Behind a mobile robot's front panel one part carries the panel, a laser scanner and the small electronics; 1,000 a year. From the robot's middle, the chassis pads and the plane of the panel's two seats, those seats are at ±125 mm and 74 mm up; the pads have M4 threads at ±128 mm, 26 mm back, and two pillars with M4 threads end 85 mm up at ±61 mm, 34 mm back. The 60 mm square scanner stands 87 mm up on M4 screws 44 x 26 mm apart, these centred 31 mm back and the scanner 23 mm, between two M6 aerials; a board with fixings 66 x 40 mm apart goes behind, 60 mm to the right and 41 mm up, and a service socket in front, at ±14 mm and 30 mm up. The scanner must stay level, since it guards the 2.25 m in which the loaded robot brakes, and what it rolls before it begins to.

Half a degree of tilt would move the scanner's field 20 mm at 2.25 m, so its shelf must not hang from a bend alone. I fold one sheet into a C: two feet on the pads, an upright wall, and a shelf turned back over them. The shelf's rear is screwed down on the two pillars.

The wall is 272 wide to reach the panel's seats, where clinch nuts take its screws from the front. The shelf is only 140 wide, as much as scanner, aerials and pillars need.

The board's standoffs are pressed in from one face and the socket's from the other, and two 12 mm holes with grommets pass their leads. It is 2 mm DC01, laser-cut with all its holes, so that they agree with each other, then folded and zinc plated.

CAD program (FreeCAD, mm):

```python
"""Nose bracket. Carries the fascia, the scanner, the aerials and the panel board; its shelf is screwed to two pillars.
The origin is on the floor between the robot's wheels, with the nose at -y and left at +x: the pads lie at z = 45, the panel's seats at y = -428."""

import FreeCAD as App
import Part
from FreeCAD import Vector

SIDES = (1, -1)  # left, right


def both(*points):
    """Each point and its mirror image in the robot's middle plane."""
    return [(side * x, *rest) for x, *rest in points for side in SIDES]


def grid(across, along, at=(0, 0)):
    return [(at[0] + i * across / 2, at[1] + j * along / 2) for j in SIDES for i in SIDES]


SCANNER_Y = -405
FASCIA_SCREW = (125, 119)
FLAP_Z = 75
CLEAR = {3: 3.4, 4: 4.5, 5: 5.5, 6: 6.6, 8: 9}  # ISO 273
PAD_Z = 45
SHEET = 2
NOSE_Y, NOSE_HALF_W, NOSE_FOOT_Y, SHELF_Z, SHELF, NOSE_SCREWS = -428, 136, -388, 132, (70, -372), both((128, -402))
SCANNER_SCREWS = grid(44, 26, (0, SCANNER_Y + 8))
ANTENNAS, SHELF_PILLARS = both((42, -384)), both((61, -394))
PANEL_AT = (-60, 86)
PANEL_HOLES = (66, 40)
SERVICE_SCREWS = both((14, FLAP_Z))
SCREEN_LEAD = (40, 112)
GROMMETS = [SCREEN_LEAD, (0, FLAP_Z)]
CLINCH_HOLE = 5.4
STANDOFF_HOLE = 4.2
GROMMET = (12, 8, 16, 2)  # hole, bore, flange and its thickness
PANEL_POSTS = grid(*PANEL_HOLES, PANEL_AT)


def figure(points):
    """A flat face with the given corners."""
    return Part.Face(Part.makePolygon(points + points[:1]))


def mirrored(points):
    """A closed outline from its left half."""
    return points + [(-x, y) for x, y in reversed(points)]


def front_holes(points, d):
    """Drills through the upright sheet, at (x, z)."""
    return [Part.makeCylinder(d / 2, SHEET + 2, Vector(x, NOSE_Y - 1, z), Vector(0, 1, 0)) for x, z in points]


def level_holes(points, d, z):
    """Drills through a level sheet with its underside at z, at (x, y)."""
    return [Part.makeCylinder(d / 2, SHEET + 2, Vector(x, y, z - 1)) for x, y in points]


def bends(shape, y):
    """The long edges across the robot at y."""
    return [e for e in shape.Edges if abs(e.Length - 2 * NOSE_HALF_W) < 1e-4 and abs(e.CenterOfMass.y - y) < 1e-4]


NOSE_FOLD = [(SHELF[1], SHELF_Z), (NOSE_Y, SHELF_Z), (NOSE_Y, PAD_Z), (NOSE_FOOT_Y, PAD_Z)]
inside = [
    (SHELF[1], SHELF_Z - SHEET),
    (NOSE_Y + SHEET, SHELF_Z - SHEET),
    (NOSE_Y + SHEET, PAD_Z + SHEET),
    (NOSE_FOOT_Y, PAD_Z + SHEET),
]

# The bent sheet, with inside radii of one thickness
section = figure([Vector(-NOSE_HALF_W, y, z) for y, z in NOSE_FOLD + inside[::-1]])
body = section.extrude(Vector(2 * NOSE_HALF_W, 0, 0))
body = body.makeFillet(SHEET, bends(body, NOSE_Y + SHEET))
body = body.makeFillet(2 * SHEET, bends(body, NOSE_Y))

foot = NOSE_SCREWS[0][0] - 14
outline = [(foot, PAD_Z + 7), (foot, PAD_Z - 1), (NOSE_HALF_W, PAD_Z - 1), (NOSE_HALF_W, SHELF_Z - 6), (SHELF[0], SHELF_Z - 6), (SHELF[0], SHELF_Z + 1)]
front = figure([Vector(x, NOSE_Y - 70, z) for x, z in mirrored(outline)])
body = body.common(front.extrude(Vector(0, 140, 0)))

holes = front_holes(both(FASCIA_SCREW), CLINCH_HOLE)
holes += front_holes(PANEL_POSTS + SERVICE_SCREWS, STANDOFF_HOLE)
holes += front_holes(GROMMETS, GROMMET[0])
holes += level_holes(SCANNER_SCREWS + SHELF_PILLARS, CLEAR[4], SHELF_Z - SHEET)
holes += level_holes(ANTENNAS, CLEAR[6], SHELF_Z - SHEET)
holes += level_holes(NOSE_SCREWS, CLEAR[4], PAD_Z)

result = body.cut(holes)
Part.show(result)
```
